- Two of these carry a full water tank, 22 kg in all, above a steel shelf. The tank's middle lies nearer to one of them, which takes 64% of the weight.
- Datum, in mm: x from the face of an upright partition, z from the shelf.
- The tank's foam-covered underside is flat, spans x 6.5 to 168.5, and must lie at z 58.5.
- The partition's own foot covers the shelf to x 23.5. On the other side the shelf's rim begins at x 171.5, and a cabinet panel stands at x 173.
- A strap, 25 wide and 1 thick, comes down over the tank at x 168.5 and is to be screwed to this part at z 41.5, with an M4 screw driven from the panel's side.
- The shelf can be tapped M4 anywhere beneath; screws are driven from above, before the tank goes in.
- Water may drip here. 4,000 a year.

The tank needs a flat, raised bearing on a crowded shelf, so I fold a bridge from 1.5 mm galvanised sheet, 60 mm wide. The zinc takes care of drips.

Its legs stand at x 26.5 and 168.5, just clear of the partition's foot and the shelf's rim. There is no room for feet outside them, so both feet turn inward under the bridge. Three 12 mm holes in the top let a screwdriver reach the three foot screws.

The more heavily loaded saddle carries 64% of 22 kg, 138 N, spread over a 142 mm span. Taken as a simple beam, that gives 109 MPa in the middle and about 121 across the pair of screwdriver holes.

The strap lies flat on the outer leg. There a tapped collar, drawn from the sheet, gives its screw more thread than 1.5 mm would and needs no nut behind.

CAD program (OpenSCAD, mm):

```openscad
// Tank saddle. Here the partition's face lies at x = 13.5 and the shelf's top at z = 736.5;
// take these off to get the brief's x and z.

$fn = 96;

SKIN = 1;
STAY = 1.5;
COLLAR = 1.2;  // height of an extruded, tapped collar
SCREW = 4;
CLEARANCE = 4.5;
DECK_Z = 735;
DECK_TOP = DECK_Z + STAY;
TANK_X = [25, 177];
TANK_Z = [800, 1005];
JACKET_T = 5;
JACKET_X = [TANK_X[0] - JACKET_T, TANK_X[1] + JACKET_T];
JACKET_Z = [TANK_Z[0] - JACKET_T, TANK_Z[1] + JACKET_T];

SADDLE_FEET = [[70, -18], [70, 18], [JACKET_X[1] - 14, 0]];
STRAP_END = [JACKET_X[1] + SKIN, 0, JACKET_Z[0] - 17];

left = 40;
x = JACKET_X[1];
top = JACKET_Z[0];
width = 60;
foot_ends = [79, x - 22];  // the gap between the two feet
eps = 0.01;

// The centres of the bends are the corners of this rectangle.
module bends() {
    r = 2 * STAY;
    translate([left + r, DECK_TOP + r])
        square([x - left - 2 * r, top - DECK_TOP - 2 * r]);
}

// Bent sheet, seen along y; the inside radius is the sheet's thickness.
module profile() {
    difference() {
        offset(r = 2 * STAY) bends();
        offset(r = STAY) bends();
        translate([foot_ends[0], DECK_TOP - eps])
            square([foot_ends[1] - foot_ends[0], STAY + 2 * eps]);
    }
}

// A cylinder between two heights.
module round_z(d, span) {
    translate([0, 0, span[0]])
        cylinder(d = d, h = span[1] - span[0]);
}

difference() {
    union() {
        rotate([90, 0, 0])
            linear_extrude(width, center = true)
                profile();

        // extruded collar on the far side of the sheet
        translate(STRAP_END)
            rotate([0, 90, 0])
                round_z(SCREW + STAY, [-SKIN - STAY - COLLAR, -SKIN - STAY / 2]);
    }

    for (p = SADDLE_FEET)
        translate([p[0], p[1], DECK_TOP + STAY]) {
            // clearance holes under screw heads
            round_z(CLEARANCE, [-4, eps]);
            // for the screwdriver
            round_z(12, [10, 70]);
        }

    // tapped hole
    translate(STRAP_END)
        rotate([0, 90, 0])
            round_z(SCREW, [-8, 0]);
}
```
